Between a gimbal camera and the motor that tilts it we want a collar. It fills the gap between the two, and screens their joint from rain that blows along the camera's side.

From the camera's flat side, the yoke's inner face is 12 mm away, and the motor that stands on it is 11 mm long and 32 mm across. The motor's pilot, 7.97 mm across and 2 long, must pass through the collar into an 8 mm hole in the camera's wall. Four M2 x 6 screws on a 16 mm circle come from inside the camera, through its 1.5 mm wall, and go into the motor. The collar turns with the camera and with the motor's near half; the half that stands still begins 7.4 mm from the camera. Torque is 0.1 N m at most. 800 a year, outdoors.

The gap leaves exactly 1 mm between camera and motor, so the collar's floor is 1 mm thick. Its 8 mm bore lets the pilot through to the camera's wall, where it still engages by 1 mm. Four 2.2 mm holes pass the screws, which clamp camera, collar and motor together. At such a small torque friction is enough, and the floor needs no key.

From the floor a skirt rises to 4 mm round the motor. It overlaps the joint by 3 mm, with 0.5 mm of air all round, and stays 3.4 mm short of the motor's fixed half. Outside it tapers from 44 to 37 mm. The tilt axis lies level, so below it water runs off towards the camera's side, but above it water runs to the rim and can creep into the 0.5 mm gap. The skirt keeps off blown rain and doesn't seal, so both faces of the floor must be bedded in a thin film of sealant when the motor is screwed on.

I turn it from 6061-T6 bar, bore it in the same chucking, face the back and drill the holes in a jig. Anodising protects it.

The model, in CadQuery:

```python
"""Pitch collar."""

import cadquery as cq

SERVO_ROTOR_PCD = 16
PILOT_D = 8
COLLAR_D = 44
COLLAR_TOP_D = 37
COLLAR_BORE = 33
COLLAR_H = 4
COLLAR_FLOOR = 1
M2_CLEAR = 2.2


def collar_outside(height):
    return [(COLLAR_D / 2, 0), (COLLAR_D / 2, 1), (COLLAR_TOP_D / 2, height)]


def make_pitch_collar():
    return (
        cq.Workplane("XZ")
        .polyline([(PILOT_D / 2, 0), *collar_outside(COLLAR_H), (COLLAR_BORE / 2, COLLAR_H), (COLLAR_BORE / 2, COLLAR_FLOOR), (PILOT_D / 2, COLLAR_FLOOR)])
        .close()
        .revolve(360, (0, 0), (0, 1))
        .copyWorkplane(cq.Workplane("XY"))
        .polarArray(SERVO_ROTOR_PCD / 2, 45, 360, 4)
        .circle(M2_CLEAR / 2)
        .cutBlind(COLLAR_FLOOR)
    )


result = make_pitch_collar()
```
